- Forms the end of a steel axle beam and carries the pin on which a front wheel steers.
- Datum: the pin's axis at mid-height, x outward.
- Beam: a 3 mm wall steel tube ends in a vertical face at x = −38, 40 mm wide and 47 mm high, centred on the datum.
- Pin: 16 mm, in two flanged plain bushes, 18 mm outside, 17 long, flange 24 × 1.
- The wheel's knuckle has lugs with inner faces at z = ±25, and a flat plate 20 mm from the axis that swings 32 degrees one way and 23 the other.
- The lower lug's notch needs a 16 mm round stop at x = −28, reaching 10 mm below the block.
- Load: 775 N upward, 82 mm outboard of the pin.
- Mud, salt, water. 40 a year.

It has to become one piece with a steel tube, so I mill it from S235 bar and weld it on. The bore is reamed after welding, when the heat has done its work. Paint then keeps the salt off the steel; the bore, the flanges' seats, the thread and the stop screw's seat are masked.

Height comes first: 47.6 mm covers the tube's 47 mm end, and with two 1 mm flanges it leaves 0.4 mm of play between the lugs.

The wheel's load makes 775 × 82 = 63.6 N m. The bushes' centres are 31.6 mm apart, so each takes 2.0 kN, or 7.9 MPa on 16 × 16 mm. The 18 mm bore has 11 mm of steel at its sides and 9 mm outboard. Both mouths have a lead-in for pressing the bushes.

The outboard end is rounded with 19 mm radii and reaches x = 18, so the knuckle's plate swings past it. An M10 thread from below at x = −28 takes a cap screw whose 16 mm head is the steering stop. It can be replaced if a blow damages it. The head's edge comes within 2 mm of the tube's joint, where it would sit on the weld bead, so the bead on the underside is ground flush with the block, from the joint outward, before painting. The weld can spare that metal: the joint carries 775 × 120 = 93 N m, which pulls with 2.1 kN on the tube's lower wall, or 35 MPa on 40 × 1.5 mm if only half the wall has fused.

CAD program (OpenSCAD, mm):

```openscad
// Kingpin block.

$fn = 96;

BEAM_END = 200;
BOSS_L = 47.6;
BUSH_D = 18;
KINGPIN_X = 238;
LOCK_R = 28;
PITCH = 1.5;  // M10
TAP_DEPTH = 23;
LEAD_IN = 0.4;
WIDTH = 40;
NOSE_X = 18;
CORNER_R = 19;
eps = 0.01;

// A reamed hole through z0 to z1 with a lead-in at both ends.
module seat(d, z0, z1) {
    rotate_extrude()
        polygon([
            [0, z0 - eps], [d / 2 + LEAD_IN, z0 - eps],
            [d / 2 + LEAD_IN, z0], [d / 2, z0 + LEAD_IN],
            [d / 2, z1 - LEAD_IN], [d / 2 + LEAD_IN, z1],
            [d / 2 + LEAD_IN, z1 + eps], [0, z1 + eps]
        ]);
}

// A tapped hole down from z = 0; the tap drill runs on for three pitches and ends in its point.
module blind_hole(d) {
    core = (d - PITCH) / 2;
    floor_z = -TAP_DEPTH - 3 * PITCH;
    rotate_extrude()
        polygon([
            [0, eps], [d / 2, eps], [d / 2, -TAP_DEPTH], [core, -TAP_DEPTH],
            [core, floor_z], [0, floor_z - 0.6 * core]
        ]);
}

// After welding, the bead on the underside is ground flush from the joint outward, for the stop screw's head, and the bore is reamed.
// The bore, the flanges' seats, the thread and the stop screw's seat are masked from the paint.
root = BEAM_END - KINGPIN_X;

difference() {
    linear_extrude(BOSS_L, center = true)
        hull() {
            translate([root, -WIDTH / 2])
                square([NOSE_X - CORNER_R - root, WIDTH]);
            for (side = [-1, 1])
                translate([NOSE_X - CORNER_R, side * (WIDTH / 2 - CORNER_R)])
                    circle(CORNER_R);
        }

    seat(BUSH_D, -BOSS_L / 2, BOSS_L / 2);

    // steering stop
    translate([-LOCK_R, 0, -BOSS_L / 2])
        rotate([180, 0, 0])
            blind_hole(10);
}
```
